Inside a robot's head, one level part carries the camera and the head's shell and rests on the neck. Positions are from the neck's turning axis, left being the robot's left.
- Head bracket, on the neck's nodding output, below: two M2.5 screws coming up, 28 left, 7 ahead and 7 behind.
- Head shell, below: four M2.5 screws coming up, 42 either side, 45 ahead and 10 behind.
- Stereo camera, above: two M3 threads in its base, 22.5 either side, 68 ahead. It weighs 60 g and must not shift against the neck.
- Clamp for the camera's lead, above: one M2 screw, 31 left and 15 ahead.
- The neck nods with up to 3.7 N m.
- Room: 65 either side, 76 ahead, 30 behind.
- 200 a year. The neck motor lifts this weight all day.

Every screw but the camera's ends in this part, so it has to take threads, and the camera's aim depends on its stiffness. A 4 mm plate of 6061-T6 gives an M2.5 screw 1.6 diameters of thread without inserts.

The outline, 94 × 90 mm, just encloses the screws. Solid, it would weigh 91 g. Two windows, 68 × 36 and 52 × 22 mm, take out 38 g and leave a frame.

The neck holds it off-centre, 28 mm to the left. So the rear window is shifted to the right, which leaves a 29 mm wide pad where the bracket is screwed on. The front bar under the camera is 18 mm wide.

The camera's screws are countersunk from below. Outline, windows and threads are milled from one side; the other is faced and countersunk.

The model, in CadQuery:

```python
"""Head shelf."""

import cadquery as cq

CLEAR = {1.6: 1.8, 2: 2.2, 2.5: 2.7, 3: 3.2}  # close clearance holes
SUNK_HEAD = {2: 4.48, 2.5: 5.6, 3: 6.72}
SHELF_T = 4
HEAD_BRACKET_SCREWS = [(28, -7), (28, 7)]
CAMERA_SCREWS, HEAD_SCREWS = [(-22.5, -68), (22.5, -68)], [(x, y) for x in (-42, 42) for y in (-45, 10)]
SHELF_CLAMP = (31, -15)


def rounded_plate(x, y, width, height, r):
    return cq.Workplane("XY").center(x, y).rect(width, height).extrude(SHELF_T).edges("|Z").fillet(r)


def flipped(spots):
    """The same spots as seen from below."""
    return [(x, -y) for x, y in spots]


shelf = (
    rounded_plate(0, -29, 94, 90, 5)
    .cut(rounded_plate(0, -38, 68, 36, 6))
    .cut(rounded_plate(-8, -2, 52, 22, 6))
)
shelf = (
    shelf.faces(">Z").workplane(origin=(0, 0, 0))
    .pushPoints(HEAD_BRACKET_SCREWS + HEAD_SCREWS).hole(2.5)
)
shelf = shelf.faces(">Z").workplane(origin=(0, 0, 0)).pushPoints([SHELF_CLAMP]).hole(2)
shelf = (
    shelf.faces("<Z").workplane(origin=(0, 0, 0))
    .pushPoints(flipped(CAMERA_SCREWS)).cskHole(CLEAR[3], SUNK_HEAD[3], 90)
)

result = shelf
```
